Half of a gearmotor housing, this shell holds the motor and the inner ends of two 2 mm shafts, and meets its cover 7.5 mm above its inner face (the datum; X runs from the wheel axis). The motor, 20 mm round with flats 15 mm apart facing X, has its axis at X 22.5 and its face at −4.2, and its 6.85 mm pinion passes inward; a clip lands at −6 on X 10.5 and 34.5 with 1.7 mm screws; a fixed pin starts at 0.2 on X 11.25 with a gear of 8.93 mm radius above 1.8, and a turning axle starts at 1 on X 0, peaking at 27 N, with a gear above 3.9. M2.5 screws cross at X −9.5, Y ±8.75, the cover takes pegs and, at X 25.5, Y ±6.5, two 2 × 12 screws, and a plate lies along Y 11.5 or −11.5; 12,000 a year, indoors.

One moulding has to line up motor, pin and axle, and 12,000 a year pay for the mould. ABS holds size well and takes self-cutting screws. Walls are 1.3 mm with 0.6° of draft, which thins the socket to 1 mm at its mouth.

The motor sits 10.8 mm deep in its socket, with 0.2 mm of play at its face and 0.4 mm at the mouth. Its face bears on a ring and two ribs, and the ring's 7.2 mm bore passes the pinion. The cover's screw heads fit beside the ring, under the motor.

The fixed pin has a snug 2.06 mm seat. The axle runs in 2.12 mm, in a boss up to 3.8 mm: 27 N on about 2 × 2.4 mm is 5.6 MPa, a short peak whose wear is to be tested. The boss is only 4 mm across, since the neighbouring gear passes 2.3 mm from the axis.

A 1.4 mm hole behind the axle lets a punch back it while the output gear is pressed on.

One clip post overhangs the box's end, so it stands on a flared foot. Three 1.6 mm pegs align the cover.

CAD program (build123d, mm):

```python
"""Inner shell. Carries the motor in its socket, the gear pin and the axle's inner end."""

import math
from build123d import *

DRAFT = 0.6  # degrees, on moulded walls; bearing bores have none
LEAD_IN, ROOT_R = 0.3, 0.4
BOX_H = 23
BOX_SEAM = 7.5
BOX_R = 3
BOX_EDGE = 0.8
BOX_NOSE, BOX_TAIL = -13.5, 31.5
BOX_WALL = 1.3
MOUNT_X, MOUNT_PITCH = -9.5, 17.5
MOUNT_HOLE = 3.1  # for the M2.5 screws; lets the gearbox be set against the plate along its side, whatever the plate's thickness
CENTRES = 11.25  # wheel axis to gear pin, and gear pin to motor
MOTOR_X = 2 * CENTRES
SOCKET_L, SOCKET_PLAY, SOCKET_WALL, SOCKET_CORNER = 15, 0.1, 1.3, 1.5
SEAT_H, SEAT_BORE, RIB = 4.2, 7.2, 1.2  # ring and ribs under the motor's face; the pinion passes the bore
EAR_PITCH, EAR_POST_D, EAR_POST_H, POST_FOOT = 24, 4.2, 6, (8.5, 1.3, 65)  # the foot's width, thickness and flank angle
EAR_PILOT = 1.35
EAR_PILOT_DEPTH = 5.3
PIN_D = 2
PIN_Z = 0.2
AXLE_BOSS = 4
AXLE_BOSS_Z = 3.8
ANVIL_HOLE, ANVIL_LIP = 1.4, 0.7  # a punch backs the axle here while the output gear is pressed on; the lip keeps the axle in
SEAT_PLAY, PIN_PLAY = 0.06, 0.12  # a snug seat, which may come out as a light press, and a running fit
THRUST_H = 0.4
THRUST_D = 4.4
PEGS, PEG_D, PEG_H, PEG_BOSSES = ((-11.3, 0), (20, 9.2), (20, -9.2)), 1.6, 2.2, (2.4, 3.6)
SHELL_SCREWS = ((25.5, 6.5), (25.5, -6.5))
SHELL_CLEAR = 2.2
SHELL_BOSS = 4.2
BOSS_SEAM = 6.3
MOTOR_D = 20
MOTOR_AF = 15
MOUNTS = ((MOUNT_X, MOUNT_PITCH / 2), (MOUNT_X, -MOUNT_PITCH / 2))
EARS = ((MOTOR_X - EAR_PITCH / 2, 0), (MOTOR_X + EAR_PITCH / 2, 0))
UP, DOWN = (Align.CENTER, Align.CENTER, Align.MIN), (Align.CENTER, Align.CENTER, Align.MAX)
SLOPE = math.tan(math.radians(DRAFT))


def two_flats(diameter, across, z=0.0, x=0.0, corner=0.0):
    """A circle with two flats that face X: the section of the motor and of its socket."""
    with BuildSketch(Plane((x, 0, z))) as section:
        Circle(diameter / 2)
        Rectangle(across, 2 * diameter, mode=Mode.INTERSECT)
        if corner:
            fillet(section.vertices(), corner)
    return section.sketch


def drafted(diameter, length, mode=Mode.ADD):
    """A boss or cored hole from the current locations along Z, which narrows to that diameter at its far end."""
    radii = (diameter / 2 + abs(length) * SLOPE, diameter / 2)
    Cone(*(radii if length > 0 else radii[::-1]), abs(length), align=UP if length > 0 else DOWN, mode=mode)


def lead_in(diameter, way):
    """Chamfers the mouth of a bore at the current locations; the bore runs from there along way x Z."""
    radii = (diameter / 2 + LEAD_IN, diameter / 2 - LEAD_IN)[::way]
    Cone(*radii, 2 * LEAD_IN, align=UP if way > 0 else DOWN, mode=Mode.SUBTRACT)


def box_outline(z, inset=0.0):
    with BuildSketch(Plane.XY.offset(z)) as outline:
        with Locations(((BOX_NOSE + BOX_TAIL) / 2, 0)):
            RectangleRounded(BOX_TAIL - BOX_NOSE - 2 * inset, BOX_H - 2 * inset, BOX_R - inset)
    return outline.sketch


def gear_room(peg_boss):
    """The room inside a shell at the seam, with the bosses of M2.5 screws and pegs joined fully to the wall"""
    mount_r = MOUNT_HOLE / 2 + RIB
    with BuildSketch(Plane.XY.offset(BOX_SEAM)) as room:
        with Locations(((BOX_NOSE + BOX_TAIL) / 2, 0)):
            RectangleRounded(BOX_TAIL - BOX_NOSE - 2 * BOX_WALL, BOX_H - 2 * BOX_WALL, BOX_R - BOX_WALL)
        with Locations([(x - mount_r, y + math.copysign(mount_r, y)) for x, y in MOUNTS]):
            RectangleRounded(4 * mount_r, 4 * mount_r, mount_r, mode=Mode.SUBTRACT)
        for x, y in PEGS:
            with Locations((x, y + math.copysign(BOX_WALL, y)) if y else (x - BOX_WALL, y)):
                SlotCenterToCenter(2 * BOX_WALL, peg_boss, rotation=90 if y else 0, mode=Mode.SUBTRACT)
    return room.sketch


bore = (MOTOR_D + SOCKET_PLAY, MOTOR_AF + SOCKET_PLAY)
with BuildPart() as shell:
    extrude(box_outline(0), amount=BOX_EDGE)
    fillet(shell.edges().group_by(Axis.Z)[0], BOX_EDGE - 0.1)
    extrude(box_outline(BOX_EDGE), amount=BOX_SEAM - BOX_EDGE, taper=DRAFT)
    # Motor socket, with a post for a retainer screw on either side
    extrude(two_flats(*(size + 2 * SOCKET_WALL for size in bore), BOX_EDGE, MOTOR_X, SOCKET_CORNER), amount=-SOCKET_L - BOX_EDGE, taper=DRAFT)
    with BuildSketch(Plane((MOTOR_X, 0, BOX_EDGE))):
        SlotCenterToCenter(EAR_PITCH, EAR_POST_D)
    extrude(amount=-EAR_POST_H - BOX_EDGE, taper=DRAFT)
    # The post that overhangs the tail stands on a flared foot
    with BuildSketch(Plane((BOX_TAIL - BOX_WALL, 0, BOX_EDGE))):
        Trapezoid(POST_FOOT[0], EARS[1][0] + EAR_POST_D / 3 - BOX_TAIL + BOX_WALL, POST_FOOT[2], rotation=-90, align=(Align.CENTER, Align.MIN))
    extrude(amount=-POST_FOOT[1], taper=DRAFT)
    extrude(two_flats(*(size + 2 * SOCKET_L * SLOPE for size in bore), -SOCKET_L, MOTOR_X, ROOT_R), amount=SOCKET_L, taper=DRAFT, mode=Mode.SUBTRACT)
    chamfer(shell.faces().sort_by(Axis.Z)[0].inner_wires()[0].edges(), LEAD_IN)
    # The socket centres the motor, and its face bears on a ring and two ribs
    with BuildSketch(Plane((MOTOR_X, 0, 0))):
        Circle(SEAT_BORE / 2 + BOX_WALL)
        Rectangle(RIB, MOTOR_D + SOCKET_WALL)
    extrude(amount=-SEAT_H, taper=DRAFT)
    extrude(gear_room(PEG_BOSSES[0]), amount=BOX_WALL - BOX_SEAM, taper=DRAFT, mode=Mode.SUBTRACT)
    with Locations([(x, y, BOX_WALL) for x, y in SHELL_SCREWS]):
        drafted(SHELL_BOSS, BOSS_SEAM - BOX_WALL)
    fillet(shell.edges().filter_by_position(Axis.Z, BOX_WALL - 0.01, BOX_WALL + 0.01), ROOT_R)
    with Locations((0, 0, BOX_WALL)):
        drafted(AXLE_BOSS, AXLE_BOSS_Z - BOX_WALL)
    with Locations((CENTRES, 0, BOX_WALL)):
        Cylinder(THRUST_D / 2, THRUST_H, align=UP)
    with Locations((MOTOR_X, 0, BOX_WALL)):
        drafted(SEAT_BORE, -SEAT_H - BOX_WALL, Mode.SUBTRACT)
    # The axle's bearing, and the gear pin's seat
    Cylinder(ANVIL_HOLE / 2, BOX_WALL, align=UP, mode=Mode.SUBTRACT)
    with Locations((0, 0, ANVIL_LIP)):
        Cylinder((PIN_D + PIN_PLAY) / 2, AXLE_BOSS_Z, align=UP, mode=Mode.SUBTRACT)
    with Locations((CENTRES, 0, PIN_Z)):
        Cylinder((PIN_D + SEAT_PLAY) / 2, BOX_SEAM, align=UP, mode=Mode.SUBTRACT)
    with Locations((0, 0, AXLE_BOSS_Z), (CENTRES, 0, BOX_WALL + THRUST_H)):
        lead_in(PIN_D, -1)
    with Locations(Plane.XY.offset(BOX_SEAM)):
        with Locations(MOUNTS):
            drafted(MOUNT_HOLE, -BOX_SEAM, Mode.SUBTRACT)
        with Locations(SHELL_SCREWS):
            drafted(SHELL_CLEAR, -BOX_SEAM, Mode.SUBTRACT)
        with Locations(PEGS):
            Cylinder(PEG_D / 2, PEG_H, align=UP)
    chamfer(shell.edges().group_by(Axis.Z)[-1], LEAD_IN)
    with Locations([(x, y, -EAR_POST_H) for x, y in EARS]):
        Cylinder(EAR_PILOT / 2, EAR_PILOT_DEPTH, align=UP, mode=Mode.SUBTRACT)

result = shell.part
```
